- Folding blade for cord and webbing, in a pocket tool's handle. It turns 180° on a 4.9 mm axle, between washers.
- Datum: the axle; x along the handle, y to its back. The edge faces the back when folded.
- Folded: a sprung lock slide has its underside at y 4.6. Its nose should press the blade shut at x 0.2, between y 5.1 and 6.1.
- Swinging: the blade may push that nose back to x 3.1.
- Open: a fixed stop, its end at x 0 and y 6.1 to 7.6, takes the cutting load. The slide's wedge, its nose at x 2.1, then bears on the line (0, 5.4) to (3.5, 4.9), and must hold 5 N m of closing torque.
- The handle's open edge beside the blade is at y -7.7. At x 67 it turns up, with a radius of 4, to (70.2, -4.6), short of a cross tab from x 71.8. A scoop for the nail bares x 22.5 to 38.5, up to y -2.4.
- Keep the folded point at least 2 mm inside the edge.
- Rain and salt. 200,000 a year.

The blade needs a keen edge and a hard tang in one piece. I blank it from 2 mm stainless 420, harden it to 54 HRC, then grind the bevels and the locking face.

Round the axle, the tang has one surface for each state. A flat at y 4.5 lies under the slide when folded, and a step at x 0.2 takes its nose. A round of about 6 mm pushes the nose back during the swing. Then come the locking face, sloped 8° to match the wedge, and a shoulder for the fixed stop.

The point is 66.6 mm from the axle, short of the cross tab, and lies 2.1 mm inside the handle's edge, which turns up there. A slot 16 mm long, under the scoop, takes the nail and leaves 2.5 mm of back.

The flanks slope 5.7° down to 0.6 mm. From there the edge is ground from one side at 30°, with twelve scallops 3 mm apart and 0.34 mm deep. Their points bite into cord that a smooth edge slides over.

CAD program (FreeCAD, mm):

```python
"""Serrated blade."""

from math import radians, sin, tan
import FreeCAD as App
import Part
from FreeCAD import Vector

BORE = 5
FLAT_Y = 4.5
SLIDE_Y = 4.6
SLIDE_NOSE = 3.1
WEDGE_L = 3.3
WEDGE_ANGLE = 8
WEDGE_RISE = tan(radians(WEDGE_ANGLE))
LOCK_WEDGED = 1
LOCK_TRAVEL = 2.9
BLADE_T = 2
STEP_X, LOCK_X = SLIDE_NOSE - LOCK_TRAVEL, 3.5
LOCK_Y = SLIDE_Y + (SLIDE_NOSE - LOCK_WEDGED + WEDGE_L - LOCK_X) * WEDGE_RISE
LOCK_FACE = [(-LOCK_X, -LOCK_Y, 0.4), (0, -LOCK_Y - LOCK_X * WEDGE_RISE, 0.2)]

# Kick, closing step, round, locking face and stop shoulder
CLOSING = [(9, FLAT_Y, 2), (STEP_X, FLAT_Y, 0.4), (STEP_X, 6, 0.15), (-6, 6, 6), (-6, -2.3, 5.5)]
TANG = CLOSING + LOCK_FACE + [(0, -7.5, 0.4), (2.4, -7.5, 0.6), (4.2, -5, 1)]
SERRATED_EDGE = [(66.6, -5.2), (55, 2.7, 28), (11, 4.4)]
SERRATED = TANG + [(7, -5, 0.6), (7.4, -7.1, 0.6), (46, -7.7, 150), *SERRATED_EDGE[:2]]
SERRATED_SLOT = [(22, -4.85, 0.6), (38.3, -5.1, 0.6), (37.2, -2.6, 1), (23.5, -2.4, 1)]  # web of 1.2 thicknesses
SCALLOPS, SCALLOP_FROM, SCALLOP_PITCH, SCALLOP_R, SCALLOP_DEPTH, EDGE_ANGLE = 12, 13.5, 3, 2.5, 0.4, 30
FLANK_ANGLE, EDGE_LAND = 5.7, 0.6


def row(a, b, first, pitch, count, above):
    """Points at even steps of x, so far above the line from a to b."""
    return [(x, a[1] + (b[1] - a[1]) * (x - a[0]) / (b[0] - a[0]) + above) for x in (first + k * pitch for k in range(count))]


def flank_bevels(edge):
    return [(edge, (BLADE_T + side * EDGE_LAND) / 2, side * FLANK_ANGLE) for side in (1, -1)]


def run_out(edge):
    """The edge, drawn on past the point where it starts."""
    return [tuple(1.6 * a - 0.6 * b for a, b in zip(edge[0][:2], edge[1])), *edge[1:]]


SERRATED_BEVELS = flank_bevels(run_out(SERRATED_EDGE)) + [(run_out(SERRATED_EDGE), (BLADE_T - EDGE_LAND) / 2 - 0.02, EDGE_ANGLE)]


def corner_arc(before, corner, after):
    """Start, middle and end of the arc that rounds a corner."""
    x, y, radius = corner
    tip = Vector(x, y, 0)
    back = (Vector(*before[:2]) - tip).normalize()
    ahead = (Vector(*after[:2]) - tip).normalize()
    half = back.getAngle(ahead) / 2
    length = radius / tan(half)
    middle = (back + ahead).normalize() * (radius / sin(half) - radius)
    return [tip + back * length, tip + middle, tip + ahead * length]


def outline(corners):
    """A closed face through the corners, rounded where they have a radius; the first must have one."""
    here = corner_arc(corners[-1], corners[0], corners[1])[2]
    edges = []
    for before, corner, after in zip(corners, corners[1:] + corners[:1], corners[2:] + corners[:2]):
        if len(corner) > 2:
            start, middle, end = corner_arc(before, corner, after)
            edges.append(Part.LineSegment(here, start).toShape())
            edges.append(Part.Arc(start, middle, end).toShape())
            here = end
        else:
            tip = Vector(*corner)
            edges.append(Part.LineSegment(here, tip).toShape())
            here = tip
    return Part.Face(Part.Wire(edges))


def bevel(edge, z, angle, thick):
    """Cutter for a bevel: the metal left of the edge rises from z at the angle, or falls if that is negative."""
    up = Vector(0, 0, 1)
    start, middle, end = [p + up * z for p in corner_arc(*edge)]
    first, last = Vector(*edge[0], z), Vector(*edge[2], z)
    rail = Part.Wire([
        Part.LineSegment(first, start).toShape(),
        Part.Arc(start, middle, end).toShape(),
        Part.LineSegment(end, last).toShape(),
    ])
    slope = tan(radians(angle))
    rise = thick - z + 0.1 if angle > 0 else -z - 0.1
    left = up.cross(start - first).normalize()
    section = [(-0.3, -0.3 * slope), (rise / slope, rise), (-0.3, rise)]
    points = [first + left * u + up * v for u, v in section]
    profile = Part.makePolygon(points + points[:1])
    return rail.makePipeShell([profile], True, False)


def scallop_centres():
    return row(*SERRATED_EDGE[1:], SCALLOP_FROM, SCALLOP_PITCH, SCALLOPS, SCALLOP_R - SCALLOP_DEPTH)


thickness = Vector(0, 0, BLADE_T)
blade = outline(SERRATED).extrude(thickness)
blade = blade.cut(Part.makeCylinder(BORE / 2, BLADE_T))
blade = blade.cut(outline(SERRATED_SLOT).extrude(thickness))

for edge, z, angle in SERRATED_BEVELS:
    blade = blade.cut(bevel(edge, z, angle, BLADE_T))

z, spread = SERRATED_BEVELS[-1][1], 1 / tan(radians(EDGE_ANGLE))
for x, y in scallop_centres():
    scallop = Part.makeCone(SCALLOP_R - z * spread, SCALLOP_R + (BLADE_T - z) * spread, BLADE_T, Vector(x, y, 0))
    blade = blade.cut(scallop)

result = blade.removeSplitter()
Part.show(result)
```
